- A guard for the front of the left hip's pitch servo on a small robot that may bump into things.
- Datum: hip pitch axis; x outward, y backward, z up.
- It is held between two pieces: the servo's holder, top at z = 13.8, and the hip yoke, underside at z = 17.8. Three M2 screws clamp them together at (x, y) = (-13, -2), (-13, 13) and (-2, 13), and the 4 mm between must be solid there.
- Horn screw heads stand 2.2 mm down from the yoke, into that space.
- Servo case: front at y = -7.5, x -16.7 to 13.8, z -7.5 to 7.5. Its flat lead, 4 mm high and 1.3 mm thick, leaves forward at x = -14, z = 0, and turns down.
- The thigh's upper front edge swings up past the guard, 16.6 mm from the axis, as far as y = -12, z = 11.6.
- The servo's ear plate starts at x = 2.3 and reaches forward to y = -13. The tip of its M2 screw stands out to x = 1.8, at y = -11, z = 0.
- No load but the screws' clamping. Five a year, in a dry room.

The screws already pass through a 4 mm gap, so the guard can be held there and needs no fixings of its own. It is a strip of 1 mm 5052-H32, laser-cut with one fold: a flat part under the yoke and a flap down in front of the servo.

One millimetre of sheet and 3 mm press-in spacers fill the gap exactly. The spacers sit in 3 mm holes at the three screws and stay captive during assembly. The horn's screw heads still clear the sheet by 0.8 mm.

The flap's inside is 1.7 mm ahead of the case. From x = -11 outward it reaches down to z = -7.5, the case's lower edge. A straight edge at z = 2 would leave the lower 9.5 mm of the case's 15 mm bare, and have no clearance over the lead. So inward of x = -11 the flap ends at z = 3, 1 mm above the lead, which turns down below it; there the case's lower 10.5 mm stay bare. The servo goes in from the outer side, with its 1.3 mm lead laid flat in the 1.7 mm behind the flap. The flap's lower edge is 12.7 mm from the hip pitch axis, so the thigh's edge passes it by 3.9 mm. Sideways the cover stops at x = 1, 0.8 mm short of the tip of the ear plate's screw. Free corners are rounded by 1 mm, since hands hold the robot at the hips.

The part in build123d (millimetres):

```python
"""Left hip cover."""

import math
from collections import defaultdict
from build123d import *

B = 2  # frames, clamps and all that is tapped: one diameter of M2 thread, tightened to 0.15 N m
T = 1.2  # limb shells and light brackets
S = 1.0  # covers, forearms and foot plate
CORNER_R = 1  # on free corners that a hand meets
BEND_B = 2 * B
SPACER_HOLE = 3
SERVO_W = 15
RAIL_W = 2.3  # from the servo's case to the edge of its clamp's ear plate
WEB = SERVO_W / 2 + RAIL_W + BEND_B  # axis to the outside of the clamp's web
HIP_SCREWS = [(-13, -2), (-13, 13), (-2, 13)]
COVER_X, COVER_FRONT, COVER_FOOT = (-16.5, 1), -10.2, 3  # its foot clears the servo's lead
FLAP_X, FLAP_FOOT = -11, -7.5  # from here outward, beside the lead, the flap covers the case's full height
Z = Vector(0, 0, 1)
CUT = Mode.SUBTRACT


def sin(angle):
    return math.sin(math.radians(angle))


def cos(angle):
    return math.cos(math.radians(angle))


def side(x):
    """Sketches in (y, z); extrudes toward +x."""
    return Plane.YZ.offset(x)


def level(z):
    """Sketches in (x, y); extrudes upward."""
    return Plane.XY.offset(z)


def Outline(corners, mode=Mode.ADD):
    """A polygon of corners (u, v), or (u, v, radius) where they are rounded."""
    points, edges, ends = [Vector(c[0], c[1]) for c in corners], [], []
    for k, (p, corner) in enumerate(zip(points, corners)):
        radius = corner[2] if len(corner) > 2 else 0
        a, b = (points[k - 1] - p).normalized(), (points[(k + 1) % len(points)] - p).normalized()
        half = a.get_angle(b) / 2
        back = radius * cos(half) / sin(half)
        ends.append((p + a * back, p + b * back))
        if radius:
            edges.append(Edge.make_three_point_arc(p + a * back, p + (a + b).normalized() * (radius / sin(half) - radius), p + b * back))
    edges += [Edge.make_line(ends[k - 1][1], end[0]) for k, end in enumerate(ends) if (end[0] - ends[k - 1][1]).length > 1e-6]
    face = Face(Wire(edges))
    add(face if face.normal_at().Z > 0 else -face, mode=mode)


def Section(path, t=T, radii=None):
    """The section of bent sheet: path is one of its faces, and the metal lies to the left of it."""
    points = [Vector(*p) for p in path]
    ways = [(b - a).normalized() for a, b in zip(points, points[1:])]
    near, far = [], []
    for p, a, b, r in zip(points, [ways[0], *ways], [*ways, ways[-1]], [0, *(radii or [t] * (len(path) - 2)), 0]):
        q = p + Z.cross(a + b) * (t / (1 + a.dot(b)))
        outer = a.cross(b).Z > 0
        near.append((p.X, p.Y, r and r + t * outer))
        far.append((q.X, q.Y, r and r + t * (not outer)))
    Outline(near + far[::-1])


def Holes(points, d, mode=CUT):
    with Locations(*points):
        Circle(d / 2, mode=mode)


def pierce(plane, depth, points, d):
    with BuildSketch(plane) as holes:
        Holes(points, d, Mode.ADD)
    extrude(holes.sketch, amount=depth, mode=CUT)


def round_corners(part, t):
    """Rounds the square corners of a sheet's outline."""
    beside = defaultdict(list)
    for face in part.faces():
        for edge in face.edges():
            beside[edge].append(face)
    corners = []
    for edge, (a, b) in ((e, f) for e, f in beside.items() if len(f) == 2):
        if abs(edge.length - t) < 0.01 and all(f.geom_type == GeomType.PLANE and f.area > 2.1 * CORNER_R * t for f in (a, b)):
            if a.normal_at().dot(b.normal_at()) < 0.3 and (b.center() - edge.center()).dot(a.normal_at()) < -0.1:
                corners.append(edge)
    fillet(corners, CORNER_R)


with BuildPart() as cover:
    with BuildSketch(side(COVER_X[0])):
        Section([(16.5, WEB + S), (COVER_FRONT, WEB + S), (COVER_FRONT, COVER_FOOT)], S)
    extrude(amount=COVER_X[1] - COVER_X[0])
    with BuildSketch(side(FLAP_X)):  # the flap's longer part
        Section([(COVER_FRONT, COVER_FOOT + 1), (COVER_FRONT, FLAP_FOOT)], S)
    extrude(amount=COVER_X[1] - FLAP_X)
    pierce(level(WEB), S, HIP_SCREWS, SPACER_HOLE)
    round_corners(cover, S)

result = cover.part
```
